- Spaces the parts along the fixed wheel axles of a tracked robot, so that one screw at each end can clamp the whole stack.
- Axle: 8 mm, standing still.
- Places, all 10 mm long: between the two aluminium plates of an arm or leg; and between an arm's outer face and a ball bearing's inner ring, which is 12.5 mm outside. The bearing's shield starts just beyond that ring and must not be touched.
- At the track's idler it also slides along a slot, 11.5 mm high, in a 2 mm frame plate.
- Clamping force about 2 kN.
- Mud and water reach it.
- 30 a robot, 9,000 a year.

At 9,000 a year, one sleeve for every place is worth having, so the tightest neighbour sets the outside. The idler's slot allows 11.5 mm; I take 11, which also keeps the sleeve on the bearing's inner ring and off the shield.

The bore is 8.1 mm, an easy slide over the axle, and the length is 10 mm. Both outer edges are broken 0.3 mm, so the end faces run from 8.1 to 10.4 mm, or 33 mm². Under 2 kN that presses on the aluminium arm with 60 MPa, well below its yield.

I turn it from 12 mm free-cutting steel bar, because an aluminium sleeve would wear sooner in the slot. It is tumbled and zinc plated.

The part in CadQuery (millimetres):

```python
"""Axle sleeve."""

import cadquery as cq

arm_gap = 10
axle_hole = 8.1
sleeve_d = 11

edge_break = 0.3

result = (
    cq.Workplane("XY")
    .cylinder(arm_gap, sleeve_d / 2)
    .faces("|Z")
    .edges()
    .chamfer(edge_break)
    .faces(">Z")
    .workplane()
    .hole(axle_hole)
)
```
